- Crossbar that ties the tops of four rear panels together and passes plug forces to two rods.
- Datum: middle of the instrument, on the panels' screw line.
- Panels: 2 mm thick, against its rear face, with M3 screws at x -31, -1.5, 33.5 and 62.
- Rods: 6 mm hexagons with M3 threads, at x ±80, ending 10 mm in front of the panels. Their screws come from behind, through panel and crossbar.
- Room: 4 mm below and 4.5 mm above the screw line; 92 mm to each side.
- Up to 100 N forward at any one panel screw.
- Dry air, 0 to 40 °C. Must conduct earth between the panels.

This is a beam on two rods, 160 mm apart. With 100 N near the middle the moment is 4,000 Nmm. A bar 10 mm deep, as the rods' ends dictate, and 6 mm high keeps 3 mm of metal beside an M3 hole: 3 x 10² / 6 = 50 mm³, so 80 MPa. 6063-T6 yields at roughly 170 MPa. It bends by less than 0.3 mm, so the panels stay in line.

A plain rectangular bar does it: sawn to 170 mm, drilled, tapped and tumbled, with no tooling. The four panel holes are tapped M3 right through, so no nuts have to be held in a crowded corner. The two outer holes are 3.4 mm, clear for the screws that go on into the rods. Bare aluminium carries the earth from panel to panel.

CAD program (OpenSCAD, mm):

```openscad
// Rail.

$fn = 96;

M3_CLEAR = 3.4;
GAUGE_X = 33.5;
BLANK_X = -1.5;
RAIL_L = 170;  // it ties the panels' tops and takes the push on plugs
RAIL_W = 10;
RAIL_H = 6;
ROD_X = 80;
RODS = [-ROD_X, ROD_X];
MAINS_TIES = [-ROD_X, -31];
RELAY_TIES = [62, ROD_X];
RAIL_SCREWS = [MAINS_TIES[1], BLANK_X, GAUGE_X, RELAY_TIES[0]];  // between the rods
eps = 0.01;

module hole(x, r) {
    translate([x, 0, 0])
        rotate([90, 0, 0])
            cylinder(r = r, h = RAIL_W + 2 * eps, center = true);
}

module rail() {
    difference() {
        cube([RAIL_L, RAIL_W, RAIL_H], center = true);
        for (x = RAIL_SCREWS) hole(x, 1.5);
        for (x = RODS) hole(x, M3_CLEAR / 2);
    }
}

rail();
```
